Design the bracket from which the water jet's swivel drive hangs on a stone saw.

Measure from the swivel axis, which is plumb. The upright slide plate that carries the bracket has its face 93.7 mm behind the axis. Two upright ribs, 9.5 mm thick and centred at x ±110, stand on the bracket and brace it to the slide. The drive hangs below. It is 136 mm across flats, with four M6 threads on a 110 mm circle at 45 degrees and a 30 mm bore for hoses. A rotary joint sits on top, held by two M5 screws at x ±28.

About 17 kg hang here. The jet pushes back with 45 N, leaning up to 50 degrees, at a tip 518 mm below. Cut quality depends on how little that tip moves. Garnet spray; 60 a year.

Stress hardly matters here. The hanging weight gives about 16 N m at the slide and the leaning jet 18, which is roughly 5 MPa in the plate. But any twist of the shelf is magnified at a tip half a metre below, so I use 12.7 mm plate.

It is 244 mm wide, which leaves 7 mm outside each rib for a weld. It ends 68 mm ahead of the axis, flush with the drive, so nothing sticks out in front. The front corners have 20 mm radii, and the rear edge is straight to butt against the slide.

The holes follow the drive: a 30 mm bore in line with its own, and four of 6.6 mm. Two M5 threads for the rotary joint are tapped into the plate, as nuts would foul the drive below. The outline is laser cut in S235, which welds to slide and ribs.

The model, in CadQuery:

```python
"""Jet shelf."""

import cadquery as cq

PL10 = 9.53
PL13 = 12.7
IN12 = 304.8
CLEAR = {3: 3.4, 4: 4.5, 5: 5.5, 6: 6.6, 8: 9, 10: 11, 12: 13.5, 16: 17.5, 20: 22}
GUIDES = {45: (45, 38, 12, 105, 21, 70, 86, 139, 60, 60, 10, 17), 35: (34, 29, 8, 80, 17, 55, 70, 112, 50, 50, 8, 12), 20: (20, 17.5, 5, 60, 9, 30, 44, 77, 32, 36, 5, 6)}
BLOCK_HIGH = {size: g[5] for size, g in GUIDES.items()}
RAM_BACK = 128
RAM_DEEP = IN12
RAM_FRONT = RAM_BACK - RAM_DEEP
JET_Y = -320
JET_SEAT = 10
SLIDE_Y = RAM_FRONT - JET_SEAT - BLOCK_HIGH[20] - PL10
JET_RIB_X = 110
JET_BORE = 30
ROTARY_HOLES = [(-28, 0), (28, 0)]

half = JET_RIB_X + 12
result = (
    cq.Workplane("XY", origin=(0, -68, 0))
    .box(2 * half, SLIDE_Y - JET_Y + 68, PL13, centered=(True, False, False))
    .edges("|Z and <Y")
    .fillet(20)
    .faces(">Z")
    .workplane(origin=(0, 0, 0))
    .tag("top")
    .hole(JET_BORE)
    .workplaneFromTagged("top")
    .polarArray(110 / 2, 45, 360, 4)
    .hole(CLEAR[6])
    .workplaneFromTagged("top")
    .pushPoints(ROTARY_HOLES)
    .hole(5)
)
```
